On top of a small camera drone sits a round housing for the satellite receiver; this is its lid. Heights are from the ground, in mm, about the housing's axis.
- Dish below: open rim at 182, 48 across outside, 45.2 inside. The lid is fixed there for good and must centre itself.
- Receiver: its aerial, 18 square, reaches 186 and must not be touched. The board under it, 26 square, reaches 182.4.
- Satellite signals come in from above, through the lid.
- Room above: up to 190, the full height allowed for the craft.
- It is the highest point of the craft, so it can strike the ground if the craft turns over.
- Needed: 30,000 a year.

Signals must pass, which rules out metal, and a rounded lid takes a roll-over better than one with corners. ABS does both jobs and bonds well to a dish of the same plastic.

The lid is a low dome, 8 mm high, with its top at 190. The wall is 1.4 mm at the top and thickens to 2.7 mm at the rim, which carries both the ring and the flat outside it. The lid still clears the aerial's corners by about 1.5 mm. A ring 44.9 mm across reaches 1.2 mm down into the dish's 45.2 mm bore. That leaves 0.15 mm all round for centring and glue, and the flat rim outside the ring closes the joint.

Everything draws straight off a core parted at the rim, so the tool is a plain two-plate one. Four radial grooves, 0.9 mm wide, 0.4 deep near the top and about 0.6 lower down, decorate the dome and leave at least 1 mm of wall under them.

CAD program (FreeCAD, mm):

```python
"""GPS cap."""

import FreeCAD as App
import Part
from FreeCAD import Vector

WALL = 1.4
GROOVE_WIDTH = 0.9
GROOVE_DEPTH = 0.4
GPS_D = 48
GPS_RIM = 182
GPS_TOP = 190


def cap_dome(wall=0.0):
    rim = Vector(GPS_D / 2 - wall * 1.9, 0, GPS_RIM)
    top = Vector(4, 0, GPS_TOP - wall)
    crown = Part.BezierCurve()
    crown.setPoles([rim, Vector(GPS_D / 2 - wall * 1.9 - 0.3, 0, GPS_RIM + 4.5 - wall), Vector(14, 0, GPS_TOP - wall), top])
    lines = Part.makePolygon([top, Vector(0, 0, GPS_TOP - wall), Vector(0, 0, GPS_RIM), rim])
    profile = Part.Face(Part.Wire([crown.toShape()] + lines.Edges))
    return profile.revolve(Vector(0, 0, 0), Vector(0, 0, 1), 360)


part = cap_dome().cut(cap_dome(WALL))

# spigot
base = Vector(0, 0, GPS_RIM - 1.2)
spigot = Part.makeCylinder(GPS_D / 2 - WALL - 0.15, 1.2, base)
spigot = spigot.cut(Part.makeCylinder(GPS_D / 2 - WALL * 1.9, 1.2, base))
part = part.fuse(spigot).removeSplitter()

groove_floor = cap_dome(GROOVE_DEPTH)
for angle in (45, 135, 225, 315):
    groove = Part.makeBox(18, GROOVE_WIDTH, GPS_TOP - GPS_RIM, Vector(15 - 18 / 2, -GROOVE_WIDTH / 2, GPS_RIM + 2))
    groove.rotate(Vector(0, 0, 0), Vector(0, 0, 1), angle)
    part = part.cut(groove.cut(groove_floor))

result = part
Part.show(result)
```
